- Holds a robot's plastic skin where its front and rear halves meet at the side. Datum: middle of the robot, z = 0 under its 10 mm foot plate; x points to this side.
- Foot: the plate's top is at z = 10 and its edge at x = 160; M5 threads at x = 151, y = ±18.
- Skin: 3 mm thick, outer face about x = 266, 246 and 192 at heights 50, 156 and 335. At each height an M3 × 10 countersunk screw comes in at y = -18 and another at y = 18, square to the skin, which leans back a few degrees on each side of the seam.
- Rubber washers lie behind the skin, 4.4 mm thick when squeezed.
- Load: about 10 N, a sixth of the covers' weight.
- 120 a year, indoors.

Six screws at three heights can share one strip, which also keeps the four pieces of skin in line with each other. It is laser-cut from 3 mm galvanised DX51D, 50 mm wide, bent and tapped; the zinc is finish enough inside the body.

Three bends shape it: one from the foot to upright, and two slight ones, 16 mm above the lower screws, so that straight runs follow the skin's curve 4.4 mm behind it. The washers take up what is left, including the skin's lean at the seam. The threads point along their screws, a little off square to the sheet.

An M3 × 10 passes 7.4 mm of skin and washer and still fills most of the 3 mm sheet. At the plate's edge, 10 N at 106 mm gives 1.06 N m, or 14 MPa in the strip. Two 5.5 mm holes take the foot's screws.

The part in build123d (millimetres):

```python
"""Side bracket, built a quarter turn from the brief's datum: the brief's x is -y here, and its y is x; z is the same."""

import functools
import math
from typing import NamedTuple
from build123d import *

STAND_THICK = 10
SHEET = 3
BRACKET_SCREWS = 18
SKIRT_SCREW = 50
LOW_SCREW = 156
HIGH_SCREW = 335
SKIRT_SCREWS, SHELL_SCREWS = [SKIRT_SCREW], [LOW_SCREW, HIGH_SCREW]
SIDE_WIDE, SIDE_FOOT = 50, 142  # the brackets behind both side seams
TORSO_ROWS = [(-20, 270, 247, 247, 2.7), (87, 263, 237, 237, 2.7), (260, 217, 214, 216, 2.85), (450, 156, 141, 160, 3.2), (562, 133, 118, 128, 3.1), (670, 115, 98, 98, 3.1)]
SHELL = 3
SHELL_DRAFT = 3
SIDE = Vector(0, 1, 0)


def quarters(centre, high, wide, n, turned=0.0):
    """The twelve control points of a section: four arcs of fullness n, where 2 is a circle and 6 nearly a square."""
    handle = (8 * 2 ** (-1 / n) - 4) / 3
    spokes = [high * math.cos(turned + k * math.pi / 2) + wide * math.sin(turned + k * math.pi / 2) for k in range(5)]
    return [centre + p for u, v in zip(spokes, spokes[1:]) for p in (u, u + v * handle, v + u * handle)]


def section(points):
    """A half section (radius, z) to revolve about z."""
    return Plane.XZ * Face(Wire.make_polygon(points))


CLEARANCE = {2: 2.4, 2.5: 2.9, 3: 3.4, 4: 4.5, 5: 5.5, 6: 6.6, 8: 9, 10: 11}
PITCH = {2: 0.4, 2.5: 0.45, 3: 0.5, 4: 0.7, 5: 0.8, 6: 1, 8: 1.25, 10: 1.5}


class Bore(NamedTuple):
    """A drilled hole: its mouth, the way in, diameter and depth; tapped so deep, countersunk so wide, reamed, or flat at the bottom."""
    at: Vector
    way: Vector
    d: float
    depth: float
    tapped: float = 0
    sink: float = 0
    reamed: bool = False
    flat: bool = False


def moved(place, bores):
    return [b._replace(at=spot_of(place, b.at), way=way_of(place, b.way)) for b in bores]


def sink_for(d, under=0.0):
    return round(2.24 * d + 2 * under + 0.05, 1)


def through(d, thick):
    """Sizes of a tapped hole right through."""
    return d, thick + 1, thick + 1


def drill(bores, lip=-0.3):
    """The solids to subtract from a piece for its holes. A thread stands at its major diameter, with the tap drill running on below it; a countersink's cone begins lip under the mouth."""
    tools = []
    for b in bores:
        core = (b.d - PITCH[b.d] if b.tapped else b.d) / 2
        mouth = [(b.sink / 2 - lip, -1), (b.sink / 2 - lip, lip), (b.d / 2, (b.sink - b.d) / 2)] if b.sink else [(b.d / 2, -1)]
        thread = [(b.d / 2, b.tapped), (core, b.tapped)] if 0 < b.tapped < b.depth else []
        last = core if thread else b.d / 2
        outline = [(0, -1), *mouth, *thread, (last, b.depth), (0, b.depth + (0 if b.flat else 0.6 * core))]
        tools.append(Plane(b.at, z_dir=b.way) * Solid.revolve(section(outline), 360, Axis.Z))
    return tools


def way_of(place, direction):
    return (place * Pos(direction)).position - place.position


def spot_of(place, point):
    return (place * Pos(point)).position


UP = Vector(0, 0, 1)
ACROSS = Vector(1, 0, 0)


def corners(half_x, half_y, y=0, z=0):
    return [Vector(a * half_x, y + b * half_y, z) for a in (-1, 1) for b in (-1, 1)]


SIDE_FEET = corners(SIDE_FOOT + 9, BRACKET_SCREWS)


def smooth(rings, places):
    """Spans on a smooth curve through the rings, which lie at those places along it."""
    rates = []
    for k in range(len(rings)):
        a, b = max(k - 1, 0), min(k + 1, len(rings) - 1)
        rates.append([(q - p) / (places[b] - places[a]) for p, q in zip(rings[a], rings[b])])
    return [[a, [p + v * (t - s) / 3 for p, v in zip(a, u)], [p - v * (t - s) / 3 for p, v in zip(b, w)], b] for a, b, u, w, s, t in zip(rings, rings[1:], rates, rates[1:], places, places[1:])]


@functools.cache
def torso_spans(grow=0.0):
    """The torso's surface, moved outward by grow. Both halves lean in from their seam, for draft."""
    rings = []
    for k, (z, wide, front, back, n) in enumerate(TORSO_ROWS):
        below, above = TORSO_ROWS[max(k - 1, 0)], TORSO_ROWS[min(k + 1, len(TORSO_ROWS) - 1)]
        wide, front, back = (v + grow * math.hypot(1, (above[i] - below[i]) / (above[0] - below[0])) for i, v in ((1, wide), (2, front), (3, back)))
        ring = [Vector(p.X, p.Y * (back if p.Y > 0 else front), z) for p in quarters(Vector(), ACROSS * wide, SIDE, n)]
        for i in (1, 5, 7, 11):
            ring[i] -= ACROSS * math.copysign(abs(ring[i].Y) * math.tan(math.radians(SHELL_DRAFT)), ring[i].X)
        rings.append(ring)
    return smooth(rings, [row[0] for row in TORSO_ROWS])


def on_curve(controls, f):
    return sum((p * w for p, w in zip(controls, ((1 - f) ** 3, 3 * f * (1 - f) ** 2, 3 * f * f * (1 - f), f ** 3))), Vector())


def torso_ring(z, grow=0.0):
    span = next(s for s in torso_spans(grow) if z <= s[3][0].Z)
    return [on_curve(column, (z - span[0][0].Z) / (span[3][0].Z - span[0][0].Z)) for column in zip(*span)]


def on_ring(ring, quarter):
    """The point so many quarters round a section."""
    return on_curve([ring[(3 * math.floor(quarter) + i) % 12] for i in range(4)], quarter % 1)


def tangent_plane(ring_at, quarter, along, facing=1):
    """Touches a body so many quarters round it, and so far along it."""
    point = lambda a, b: on_ring(ring_at(along + b), quarter + a)
    return Plane(point(0, 0), z_dir=(point(0.05, 0) - point(-0.05, 0)).cross(point(0, 1) - point(0, -1)) * facing)


def flank_plane(z, grow=0.0):
    """Tangent to the torso's left flank, where a screw stands just in front of the seam."""
    low, high = 3.5, 4.0
    for _ in range(30):
        quarter = (low + high) / 2
        low, high = (quarter, high) if on_ring(torso_ring(z, grow), quarter).Y < -BRACKET_SCREWS else (low, quarter)
    ring_at = functools.partial(torso_ring, grow=grow)
    return Plane(on_ring(ring_at(z), quarter), z_dir=tangent_plane(ring_at, quarter - 0.01, z).z_dir)


def flank_holes(heights, back, hands=(1, -1)):
    """Flush white screws beside both side seams"""
    flip = lambda v, hand: Vector(hand * v.X, -v.Y if back else v.Y, v.Z)
    return [Bore(flip(plane.origin, hand), flip(-plane.z_dir, hand), CLEARANCE[3], SHELL + 1, sink=sink_for(3, 0.15)) for plane in map(flank_plane, heights) for hand in hands]


BEND_RADIUS = 3
TAB_GAP = 4.4


def bent(line, wide, bores):
    """A strip whose middle follows the line in y and z."""
    with BuildPart() as strip:
        with BuildSketch(Plane.YZ):
            with BuildLine():
                FilletPolyline(*line, radius=BEND_RADIUS + SHEET / 2)
            trace(line_width=SHEET)
        extrude(amount=wide / 2, both=True)
        add(drill(bores), mode=Mode.SUBTRACT)
    return strip.part


def tab_holes(bores):
    return [Bore(b.at + b.way * (SHELL + TAB_GAP - 0.5), b.way, *through(3, SHEET + 0.7)) for b in bores]


def foot_holes_over(spots):
    return [Bore(p + UP * (STAND_THICK + SHEET), -UP, CLEARANCE[5], SHEET + 1) for p in spots]


FLANK = Rot(0, 0, 90)  # a side bracket on the left flank


def side_bracket():
    """It stands behind a side seam, and both skirts and both shells are screwed to it."""
    heights, level, past = SKIRT_SCREWS + SHELL_SCREWS, STAND_THICK + SHEET / 2, 16
    behind = lambda z: Vector(-flank_plane(z, -SHELL - TAB_GAP - SHEET / 2).origin.X, z)
    on_line = lambda a, b, z: a + (b - a) * ((z - a.Y) / (b.Y - a.Y))
    ankle = behind(SKIRT_SCREW + past)
    knee = on_line(ankle, behind(LOW_SCREW), LOW_SCREW + past)
    line = [Vector(-SIDE_FOOT, level), on_line(ankle, behind(SKIRT_SCREW), level), ankle, knee, on_line(knee, behind(HIGH_SCREW), HIGH_SCREW + past)]
    bores = foot_holes_over(p for p in SIDE_FEET if p.X > 0) + tab_holes(flank_holes(heights, False, [1]) + flank_holes(heights, True, [1]))
    return [(p.X, p.Y) for p in line], SIDE_WIDE, moved(FLANK.inverse(), bores)


result = bent(*side_bracket())
```
